The wearer turns a prosthetic hand on and off by pressing this cap, which works a small switch on the circuit board behind a charging panel. Heights count from the panel's outer face at its crown: the panel is 1.5 mm thick and curved to a radius of 30 mm, its oval opening is 8.8 × 7.7 mm, the switch's top lies 4.5 mm down and the board 7 mm down. A light fingertip press must work it, a sleeve or table edge must not, and splashes must stay out; the yearly need is 500.

A sliding key would need a gap, and a gap lets water in. So the cap is one piece of EPDM, pressed in a shut mould, and bonded into the panel all round.

The oval of 8.6 × 7.5 mm leaves a 0.1 mm bond line in the opening. A flange 1.2 mm wide lies against the panel's curved inner face; it gives the bond its area, and keeps the cap from being pulled out.

Only the crown moves. It is 0.7 mm thick, and carries a 2.4 mm post that ends 0.2 mm above the switch, so the switch isn't held down at rest. The top lies 0.4 mm below the panel's crown: a flat edge passes over it, a fingertip reaches it. Its rim is rounded by 0.6 mm.

CAD program (CadQuery, mm):

```python
"""Button. A rubber cap over the board's push switch. Its wall and flange are bonded to the panel all round, and only its thin crown moves."""

import cadquery as cq

BOARD_THICK = 1
PANEL_RADIUS = 30
PANEL_WALL = 1.5
PANEL_BUTTON = (11.5, 8.6, 7.5)
PANEL_BOARD = (33, 14, -8)
BUTTON_TOP, BUTTON_SKIN, BUTTON_FLANGE, PUSH_SWITCH, BUTTON_GAP = -0.4, 0.7, (1.2, -2.6), 2.5, 0.2  # the flange's width and underside; the switch's height, and the gap over it


def oval(x, a, b, z0, z1):
    """Extrudes an ellipse from z0 to z1."""
    return cq.Workplane("XY", origin=(x, 0, z0)).ellipse(a, b).extrude(z1 - z0)


(x, length, width), (flange, underside) = PANEL_BUTTON, BUTTON_FLANGE
ceiling = BUTTON_TOP - BUTTON_SKIN
post_end = PANEL_BOARD[2] + BOARD_THICK + PUSH_SWITCH + BUTTON_GAP

panel_inside = (
    cq.Workplane("YZ", origin=(-30, 0, -PANEL_RADIUS))
    .circle(PANEL_RADIUS - PANEL_WALL - 0.02)
    .extrude(60)
)
post = cq.Workplane("XY", origin=(x, 0, post_end)).circle(1.2).extrude(ceiling - post_end)

result = (
    oval(x, length / 2 + flange, width / 2 + flange, underside, -1)
    .intersect(panel_inside)
    .union(oval(x, length / 2, width / 2, underside, BUTTON_TOP))
    .faces(">Z")
    .edges()
    .fillet(0.6)
    .cut(oval(x, length / 2 - BUTTON_SKIN, width / 2 - BUTTON_SKIN, underside, ceiling))
    .union(post)
)
```
